Behind a scrubbing robot trails a floor wiper on a lifting arm. Two of these parts hold the arm's hinge pin below a cross tube of the chassis.

1. Datum is the pin's axis, which runs across the machine. The tube's underside lies 46 mm above it and is centred over it; the tube is 40 mm wide fore and aft, with corner radii of 4 mm.
2. The arm with its bushes is 57 mm wide and turns 9° between the two parts.
3. The pin is 9.95 mm thick. Its head and clip leave 70.8 mm for everything between them.
4. When the wiper catches, the drives can pull 600 N fore and aft before it breaks away. Assume that one part takes it all.
5. Splashed with mild alkaline water. 400 a year.

Pin and arm leave (70.8 - 57)/2 = 6.9 mm for each side, so 6 mm plate fits with play. Mild steel S235 welds straight to the tube, and powder coat keeps the splashes off.

The plate is a plain rectangle, 32 mm wide and 62 mm long. At its root, where rounded corners leave 28 mm, the pull makes 600 × 46 = 27,600 N·mm on a section modulus of 6 × 28²/6 = 784 mm³, or 35 MPa. The width matches the tube's flat face between its corner radii. Below the pin the plate runs on for 16 mm.

It is laser-cut, then the hole is reamed to 10.2 mm in a jig: a smooth, round seat, with 0.25 mm of play for the pin. Two plates welded separately can stray by more than that, so both are welded with one straight 10.1 mm bar through their holes. Powder coat of 0.06 to 0.1 mm would take 0.12 to 0.2 mm of the play, so the holes are plugged for coating and greased when the pin goes in.

The model, in OpenSCAD:

```openscad
// Arm hanger. The origin is the middle of its top edge, on the tube's underside; z points up, and the pin's axis lies 46 below.

$fn = 96;

CHASSIS_Z = 240;
LUG_T = 6;
CROSS_TUBE = [540, 40, 20, 2];
PIVOT_D = 10;
ARM_Z = 174;

drop = ARM_Z - CHASSIS_Z + CROSS_TUBE[2];
eps = 0.01;

// Places a profile in y and z, facing +x.
module along(x) {
    translate([x, 0, 0]) rotate([90, 0, 90]) children();
}

// A rectangle between two corners, with rounded corners.
module outline(u0, u1, v0, v1, radius) {
    offset(r = radius) offset(delta = -radius)
        translate([u0, v0]) square([u1 - u0, v1 - v0]);
}

difference() {
    along(-LUG_T / 2)
        linear_extrude(LUG_T) outline(-16, 16, drop - 16, 0, 2);
    along(-LUG_T / 2 - eps)
        translate([0, drop, 0]) cylinder(d = PIVOT_D + 0.2, h = LUG_T + 2 * eps);
}
```
